The last bearing of a robot's wrist needs a front cover that holds its outer ring in place. The bearing is a crossed roller type with its own seals, 30 × 55 × 10. Its outer ring spans 47.5 to 55 mm diameter on the face and stands 0.2 mm proud of the round housing, which is 73 mm across. Count from that ring's face, outward.

The tool flange, 50 mm in diameter, turns inside the cover from 0.5 mm on, and its front face is at 13 mm. Tools centre on that diameter, so leave its front 6 mm free. Four M4 screws on a 63 mm circle, at 45°, run through the housing to the wrist behind it. Their heads must not catch on tools.

The wrist can tilt the bearing with 43 N m. Users also set the flange's zero by eye, against a dot on its rim, which then stands at 270°, midway between two screws. Oil mist and dust, painted outside, 1,500 a year.

A flat ring turned from 6061 bar does the job: 73 mm outside to match the housing, and 6 mm thick, which leaves 7 mm of the flange free for tools.

The bore is 50.6 mm. The flange turns in it with 0.3 mm all round once the cover is centred, and inside the bore's 0.5 mm chamfer 1.7 mm of the bearing ring's face is still covered. Only the screws place the cover, and their 4.5 mm holes let it slip by 0.25 mm, enough to bring it within 0.05 mm of the flange. So centre it with three 0.25 mm feeler strips in the gap before the screws are tightened, cut no wider than 3 mm, since wider ones don't fit the curve. The gap stays open to mist and dust, which the bearing's own seals keep out. Because the ring stands 0.2 mm proud, the screws press on it and not on the housing. The tilting moment lifts the ring's edge with about 43 N m / 55 mm = 0.8 kN, and four M4 screws clamp with well over ten times that.

Counterbores of 7.5 mm, 4 mm deep, sink the heads flush. They leave a 2 mm floor, which shears at about 90 MPa under a 4 kN screw, and a 1.25 mm wall outside. A 2 mm dot drilled in the front face, 29 mm from the centre, lines up with the one on the flange.

CAD program (FreeCAD, mm):

```python
"""Flange bearing cover. z runs outward from the wrist's centre; the bearing ring's face is at z = 82."""

import FreeCAD as App
import Part
from FreeCAD import Vector
from math import cos, radians, sin, tan

CLEAR = {3: 3.4, 4: 4.5, 5: 5.5, 6: 6.6, 8: 9, 10: 11, 14: 15.5, 16: 18}  # clearance holes


def polar(r, angle):
    return r * cos(radians(angle)), r * sin(radians(angle))


def ring(d, count, first=0):
    return [polar(d / 2, first + 360 * k / count) for k in range(count)]


ZERO_DOT = 2
FLANGE_BEARING = (30, 55, 10)
BARREL_D = 73
FLANGE_BEARING_X = 72
FRONT_COVER_X = FLANGE_BEARING_X + FLANGE_BEARING[2]
FRONT_COVER_END = 88
FRONT_COVER_BORE = 50.6
EDGE = 0.5


def turned_cover():
    """The turned ring, with a lead-in on every corner."""
    height = FRONT_COVER_END - FRONT_COVER_X
    base = Vector(0, 0, FRONT_COVER_X)
    outside = Part.makeCylinder(BARREL_D / 2, height, base)
    inside = Part.makeCylinder(FRONT_COVER_BORE / 2, height, base)
    cover = outside.cut(inside)
    return cover.makeChamfer(EDGE, [e for e in cover.Edges if isinstance(e.Curve, Part.Circle)])


def screw_hole(x, y):
    """A clearance hole with its counterbore, whose floor is at z = 84."""
    through = Part.makeCylinder(CLEAR[4] / 2, 5, Vector(x, y, 81))
    counterbore = Part.makeCylinder(7.5 / 2, 5, Vector(x, y, 84))
    return through.fuse(counterbore)


def zero_dot(x, y, z):
    """A shallow drilled mark, 0.5 deep to the drill's shoulder."""
    r, depth = ZERO_DOT / 2, 0.5
    tip = r * tan(radians(20))
    point = Part.makeCone(0, r, tip, Vector(x, y, z - depth - tip))
    return point.fuse(Part.makeCylinder(r, depth + 0.5, Vector(x, y, z - depth)))


result = turned_cover()
for x, y in ring(63, 4, 45):
    result = result.cut(screw_hole(x, y))
result = result.cut(zero_dot(0, -29, FRONT_COVER_END)).removeSplitter()
Part.show(result)
```
